A prosthetic foot printed in ABS has to be bolted to a titanium adapter, and ABS creeps under a tight bolt. Design the piece between them that keeps the joint tight. One per leg, two a year.

Datum: the adapter's flat underside, z = 0. The adapter is 46 mm in diameter with a central boss 16 mm across and 10 mm long, pointing down and threaded M10. From below comes an M10 bolt through a steel washer, 44 mm across, whose upper face lies at z = -22. Bolt preload is 25 kN. The foot's plastic fills the space between and can be shaped to suit you. Its pocket floor, level with z = 0, is 55 mm square.

The foot passes up to 146 N m of bending into the adapter. Indoors, with some sweat.

The bolt must clamp metal on metal, so this piece is a sleeve exactly as long as the gap, 22 mm, with a flange to hold the plastic. I turn it from 6061-T6, which is light. Left bare, as drawn, it would corrode wherever sweat reaches its joints with the titanium adapter and the steel washer. So it must be anodised before it is fitted, and once the bolt is tight, a bead of silicone round the adapter's rim and the washer's keeps the sweat out.

To keep the adapter's 46 mm face closed under 146 N m takes about 23 kN, so the 25 kN preload just does it.

The sleeve is 24 mm outside. Its weakest ring is round the boss recess, 16.2 mm wide: 25,000 / 246 mm² = 102 MPa, well below the alloy's yield. The recess is 10.5 mm deep, so the adapter rests on its face and never on its boss. Below it an 11 mm hole clears the bolt.

The flange is 52 mm across, nearly the pocket's full width, and 6 mm thick. It spreads the foot's bending to roughly 11 MPa at its edge.

The part in build123d (millimetres):

```python
"""Foot seat."""

from build123d import *

ANKLE_H = 105  # sole to ankle
ADAPTER_GAP = 24
FOOT_BOSS_D = 16
FOOT_BOSS_H = 10
LEVER_TOP = -31
LEVER_T = 12
FOOT_FACE = ANKLE_H + LEVER_TOP - LEVER_T - ADAPTER_GAP
FOOT_SEAT_D, FOOT_SEAT_T, FOOT_SLEEVE_D, FOOT_BOLT_HOLE = 52, 6, 24, 11  # the M10 bolt clamps adapter, seat and washer metal to metal
FOOT_SINK = 16


def polygon(points, plane=Plane.XZ):
    with BuildSketch(plane) as sketch:
        with BuildLine():
            Polyline(*points, close=True)
        make_face()
    return sketch.sketch


def turn(points, mode=Mode.ADD):
    """Revolves a half section, given as (radius, z), about z."""
    revolve(polygon(points), Axis.Z, mode=mode)


FOOT_SEAT_L = FOOT_FACE - FOOT_SINK
FOOT_SEAT_SECTION = [(FOOT_BOLT_HOLE / 2, -FOOT_SEAT_L), (FOOT_SLEEVE_D / 2 - 0.5, -FOOT_SEAT_L), (FOOT_SLEEVE_D / 2, 0.5 - FOOT_SEAT_L), (FOOT_SLEEVE_D / 2, -FOOT_SEAT_T), (FOOT_SEAT_D / 2, -FOOT_SEAT_T),
                     (FOOT_SEAT_D / 2, -0.5), (FOOT_SEAT_D / 2 - 0.5, 0), (FOOT_BOSS_D / 2 + 0.1, 0), (FOOT_BOSS_D / 2 + 0.1, -FOOT_BOSS_H - 0.5), (FOOT_BOLT_HOLE / 2, -FOOT_BOSS_H - 0.5)]

with BuildPart() as part:
    turn(FOOT_SEAT_SECTION)

result = part.part
```
